Lowest deck of a small quadcopter; carries the battery, two cameras and a sensor bracket. Datum: craft centre, y forward, z = 0 on the battery's top face.

- Battery: 38 x 70 x 21 mm, 95 g, long side along y, centred at x = -1.5, below the plate. Leads leave its rear end right of x = 9. Two 10 mm straps pass round it at y = ±28.5.
- Four M3 posts at (±35, ±18), standing at z = 6, with a foam pad between them.
- Downward camera: board 33 x 35 mm, back at z = 0.6, screws at x = -52.5 and -24.5, y = ±15; its plug leaves forward.
- Sensor bracket: screws at x = 31 and 51, y = 0, face at z = 0.
- Forward camera mount: against a nose face at y = 45, screws at x = -11.5 and 8.5, y = 40.5.
- Hard landing: 4.5 g, so the battery pushes with 4.2 N.
- Ten a year, outdoors to 35 °C.

Everything hangs from one level, so this is a flat cross shape: wings 111 x 47 mm for posts, camera and bracket, and a 38 mm tongue, as wide as the battery, so that the straps pull straight.

I print it in PETG, flat top on the bed and ribs upward, which needs no support. A 2 mm skin with 4 mm ribs gives 6 mm of depth for little mass, and windows take out more.

Straps alone could let the battery slide along y. Two stops reach 6 mm down past its ends, with 0.5 mm of play, and sit left of centre to let the leads out. The front one stands in a pocket, rooted in the skin 10 mm from its tip. With 4.2 N at the tip, 26 mm wide and 2 mm thick, it sees 42/17.3 = 2.4 MPa, low even across the layers; the rear one, rooted in a rib, sees less. A lip at the rear keeps that strap on.

Bosses with 1.8 mm pilots take thread-forming screws. The left wing's outer rib is interrupted for the camera's board, and its front edge is cut away for the plug.

The model, in CadQuery:

```python
"""Battery plate. Ribbed underneath: the battery is strapped to its tongue between two stops, and its wings carry the posts, the downward camera and the bracket."""

import cadquery as cq

BATTERY_SIZE = (38, 70, 21)
BATTERY_X = -1.5
PLATE_Z, PLATE_HEIGHT, PLATE_FLOOR, PLATE_RIB = 25, 6, 2, 2
PLATE_TOP = PLATE_Z + PLATE_HEIGHT
STOP_WIDTH, STOP_HEIGHT, STOP_PLAY, STOP_X = 26, 6, 0.5, -6  # at both ends of the battery, beside its leads
STOP_Y = BATTERY_SIZE[1] / 2 + STOP_PLAY
PLATE_WINGS, PLATE_TONGUE = (111, 47), (-STOP_Y - PLATE_RIB, 45)
POST_PITCH = (70, 36)
BOARD_THICKNESS = 1.6
M3_CLEARANCE = 3.2
CAMERA_SIZE, CAMERA_OFFSET, CAMERA_HOLE_PITCH = (33, 35), 3.5, (28, 30)
CAMERA_HOLES = [(CAMERA_OFFSET + i * CAMERA_HOLE_PITCH[0] / 2, j * CAMERA_HOLE_PITCH[1] / 2) for i in (-1, 1) for j in (-1, 1)]
DOWN_CAMERA_X, DOWN_CAMERA_Z = -42, 24
MOUNT_SCREW_PITCH = 20
MOUNT_SCREW_Y = 40.5
BRACKET_X = 41
BRACKET_SCREW_XS = (-10, 10)
BOSS_D, PILOT_D, SCREW_CLEARANCE = 5, 1.8, 2.5  # for 2.2 mm thread-forming screws
POST_SPOTS = [(i * POST_PITCH[0] / 2, j * POST_PITCH[1] / 2) for i in (-1, 1) for j in (-1, 1)]

width, under = BATTERY_SIZE[0], PLATE_HEIGHT - PLATE_FLOOR
tongue_y, tongue_length = sum(PLATE_TONGUE) / 2, PLATE_TONGUE[1] - PLATE_TONGUE[0]
camera_spots = [(DOWN_CAMERA_X + x, y) for x, y in CAMERA_HOLES]
bracket_spots = [(BRACKET_X + x, 0) for x in BRACKET_SCREW_XS]

wings = cq.Workplane("XY").rect(*PLATE_WINGS).extrude(PLATE_HEIGHT).edges("|Z").fillet(2)
tongue = (
    cq.Workplane("XY")
    .center(BATTERY_X, tongue_y)
    .rect(width, tongue_length)
    .extrude(PLATE_HEIGHT)
    .edges("|Z and >Y")
    .fillet(2)
)
lip = (  # lip that keeps the rear strap on
    cq.Workplane("XY")
    .center(BATTERY_X, PLATE_TONGUE[0] + 2)
    .rect(width + 4, 4)
    .extrude(PLATE_HEIGHT)
)
pockets = (
    cq.Sketch()
    .rect(PLATE_WINGS[0] - 2 * PLATE_RIB, PLATE_WINGS[1] - 2 * PLATE_RIB)
    .push([(BATTERY_X, tongue_y)])
    .rect(width - 2 * PLATE_RIB, tongue_length - 2 * PLATE_RIB)
    .reset()
    .push([(BATTERY_X + i * (width - PLATE_RIB) / 2, tongue_y) for i in (-1, 1)])
    .rect(PLATE_RIB, 100, mode="s")
    .reset()
    .push([(BATTERY_X, i * (PLATE_WINGS[1] - PLATE_RIB) / 2) for i in (-1, 1)])
    .rect(width, PLATE_RIB, mode="s")
    .reset()
    .push([(BATTERY_X - width / 2 + PLATE_WINGS[0] / 2, 0)])
    .rect(PLATE_WINGS[0], PLATE_RIB, mode="s")
    .reset()
)
stops = (
    cq.Workplane("XY", origin=(0, 0, -STOP_HEIGHT))
    .pushPoints([(STOP_X, side * (STOP_Y + PLATE_RIB / 2)) for side in (-1, 1)])
    .rect(STOP_WIDTH, PLATE_RIB)
    .extrude(STOP_HEIGHT + under)
)
plate = (
    wings.union(tongue)
    .union(lip)
    .cut(cq.Workplane("XY").placeSketch(pockets).extrude(under))
    .union(stops)
    .faces("<Z")
    .edges("|X")
    .filter(lambda e: abs(e.Center().y) < STOP_Y + 0.1)
    .chamfer(0.8)
)

# lightening windows
battery_windows = (
    cq.Workplane("XY")
    .pushPoints([(BATTERY_X, 11), (BATTERY_X, -11)])
    .rect(24, 13)
    .extrude(PLATE_HEIGHT)
    .edges("|Z")
    .fillet(3)
)
camera_window = (
    cq.Workplane("XY")
    .center(DOWN_CAMERA_X + CAMERA_OFFSET, 0)
    .rect(20, 18)
    .extrude(PLATE_HEIGHT)
    .edges("|Z")
    .fillet(3)
)
plug_way = (  # way for the camera's plug
    cq.Workplane("XY")
    .center(DOWN_CAMERA_X - 2, PLATE_WINGS[1] / 2)
    .rect(10, 22)
    .extrude(PLATE_HEIGHT)
)
board_room = (  # room for the camera's board
    cq.Workplane("XY")
    .center(-PLATE_WINGS[0] / 2, 0)
    .rect(2 * PLATE_RIB + 1, CAMERA_SIZE[1] + 1)
    .extrude(under)
)
plate = plate.cut(battery_windows).cut(camera_window).cut(plug_way).cut(board_room)

boss = PLATE_TOP - DOWN_CAMERA_Z - BOARD_THICKNESS
for spots, length in ((camera_spots, boss), (bracket_spots, PLATE_HEIGHT)):
    top = cq.Workplane("XY", origin=(0, 0, PLATE_HEIGHT)).pushPoints(spots)
    plate = plate.union(top.circle(BOSS_D / 2 + 0.2).extrude(-length))
    top = cq.Workplane("XY", origin=(0, 0, PLATE_HEIGHT)).pushPoints(spots)
    plate = plate.cut(top.circle(PILOT_D / 2).extrude(-length))

post_holes = (
    cq.Workplane("XY")
    .pushPoints(POST_SPOTS)
    .circle(M3_CLEARANCE / 2 + 0.1)
    .extrude(PLATE_HEIGHT)
)
mount_holes = (
    cq.Workplane("XY")
    .pushPoints([(BATTERY_X + i * MOUNT_SCREW_PITCH / 2, MOUNT_SCREW_Y) for i in (-1, 1)])
    .circle(SCREW_CLEARANCE / 2)
    .extrude(PLATE_HEIGHT)
)

result = plate.cut(post_holes).cut(mount_holes)
```
